- Lifts a quarter of a 100 g quadcopter, turning anticlockwise seen from above. Needed: 20,000 a year.
- Datum: the top face of the motor can, on the shaft axis.
- Shaft: 1.0 mm diameter, standing 5.5 mm above the datum. A 2.6 mm sleeve round it stands 0.4 mm high.
- Thrust: 25 g in hover and 40 g at full power, where the motor gives 2.1 mN m at 25,400 rpm.
- The next propeller's axis is 69 mm away, and it has the same diameter.
- A guard's inner face is 35 mm from the axis and moves in by up to 2.3 mm when struck.
- The craft's flat top is level with the datum, from 26 mm outward on one side.
- Stay within 15 mm above the datum.
- Users push it on and pull it off by hand. It will hit walls.

Thrust at low power wants the largest disc that fits. At 65 mm, neighbouring tips clear by 4 mm and a struck guard still misses. PA6 is chosen for its toughness in wall strikes, and moulding gives the twisted blade in one shot.

There are two blades with 30 mm pitch, the root angle capped at 30°. The width in plan peaks at 8.7 mm, 17 mm out. Thickness falls from 1.2 mm where the blade leaves the hub to 0.7 mm at the tip, as the bending does. The blades pass about 3.5 mm over the craft's top.

The bore decides whether fingers can fit it. A full-length press on a 1 mm shaft would be too tight, so most of the bore is a 1.03 mm guide and only the last 1.5 mm grips, at 0.94 ± 0.03 mm. That is 0.03 to 0.09 mm of interference. Its torque at the loose end, in damp nylon, is to be tested against 2.1 mN m. The bore ends on the shaft's tip, which sets the height and leaves 0.6 mm over the sleeve.

The part in build123d (millimetres):

```python
"""Propeller CCW. Its origin is on the shaft's axis, 4.3 mm above the top face of the motor can; MOTOR_Z and PROP_Z are heights above the ground."""

import functools
import math
from build123d import *

CAN_H = 20
SHAFT_D, SHAFT_OUT = 1.0, 5.5
MOTOR_Z = 9.5
PROP_D, PROP_PITCH, PROP_Z = 65, 30, 33.8
HUB_D, HUB_DOWN, HUB_UP, HUB_RECESS_D = 4.6, 3.3, 4.2, 1.7
PROP_BORE = SHAFT_D - 0.06
BORE_END = MOTOR_Z + CAN_H + SHAFT_OUT - PROP_Z
BORE_GRIP, GUIDE_BORE = 1.5, SHAFT_D + 0.03  # only the bore's end grips, so that fingers can fit it; the rest guides
BLADE_EDGE, ROOT_ANGLE = 0.45, 30
BLADE = [(1, 3.0, 1.5), (5, 5.4, 1.3), (9, 7.4, 1.15), (13, 8.4, 1.05), (17, 8.7, 1.0), (21, 8.4, 0.95),
         (25, 7.4, 0.9), (29, 5.9, 0.8), (33, 3.8, 0.7)]  # radius, width in plan, upright thickness


def outline(points):
    """A polygon; a third number rounds that corner."""
    with BuildSketch() as sketch:
        Polygon(*[p[:2] for p in points], align=None)
        for x, y, radius in (p for p in points if len(p) > 2):
            fillet(sketch.vertices().sort_by_distance((x, y, 0))[0], radius)
    return sketch.sketch


def prism(sketch, z0, z1, angle=0.0):
    """The sketch drawn from z0 to z1; with a draft angle it narrows toward z1."""
    with BuildPart() as part:
        extrude(Plane.XY.offset(z0) * sketch, abs(z1 - z0), dir=(0, 0, z1 - z0))
        if angle:
            draft(part.faces() - part.faces().filter_by(Plane.XY), Plane((0, 0, z0), z_dir=(0, 0, z1 - z0)), angle)
    return part.part


def turned(points, start=0, end=360):
    """A profile (r, z) turned about Z from one angle to the other."""
    with BuildPart() as part:
        with BuildSketch(Plane.XZ.rotated((0, 0, start))):
            add(outline(points))
        revolve(axis=Axis.Z, revolution_arc=end - start)
    return part.part


def blade_slope(r):
    return min(PROP_PITCH / (2 * math.pi * max(r, 1)), math.tan(math.radians(ROOT_ANGLE)))


@functools.cache
def make_propeller(hand=1):
    """Hand 1 turns anticlockwise seen from above, and -1 clockwise."""
    sections = []
    for r, width, thickness in BLADE:
        crown = thickness - BLADE_EDGE
        spot = lambda share, lift: (hand * share * width, share * width * blade_slope(r) + lift)
        back = [spot(share, BLADE_EDGE / 2 + rise * crown) for share, rise in ((-0.5, 0), (-0.2, 0.7), (0.15, 1), (0.4, 0.55), (0.5, 0))]
        with BuildSketch(Plane.YZ.offset(r)) as section:
            with BuildLine():
                Spline(*back)
                Polyline(back[-1], spot(0.5, -BLADE_EDGE / 2), spot(-0.5, -BLADE_EDGE / 2), back[0])
            make_face()
        sections.append(section.sketch)
    tip, hub = PROP_D / 2, HUB_D / 2
    with BuildPart() as blade:
        loft(sections)
        add(prism(outline([(0, -9), (tip - 4, -9), (tip - 4, -3.4), (tip, -2.4, 1.9), (tip, 2.4, 1.9), (tip - 4, 3.4), (tip - 4, 9), (0, 9)]), -6, 6), mode=Mode.INTERSECT)
    with BuildPart() as propeller:
        add(turned([(0, -HUB_DOWN), (hub - 0.45, -HUB_DOWN, 0.3), (hub, 0), (hub - 0.12, HUB_UP - 1.6, 3), (HUB_RECESS_D / 2 + 0.45, HUB_UP, 0.5), (0, HUB_UP)]))
        with PolarLocations(0, 2):
            add(blade.part)
        add(turned([(0, -HUB_DOWN), (GUIDE_BORE / 2 + 0.3, -HUB_DOWN), (GUIDE_BORE / 2, 0.3 - HUB_DOWN), (GUIDE_BORE / 2, BORE_END - BORE_GRIP - 0.2),
                    (PROP_BORE / 2, BORE_END - BORE_GRIP), (PROP_BORE / 2, BORE_END), (0, BORE_END)]), mode=Mode.SUBTRACT)  # ends on the shaft's tip
        add(turned([(0, BORE_END + 1), (HUB_RECESS_D / 2 - 0.1, BORE_END + 1), (HUB_RECESS_D / 2, HUB_UP), (0, HUB_UP)]), mode=Mode.SUBTRACT)
    return propeller.part


result = make_propeller(1)
```
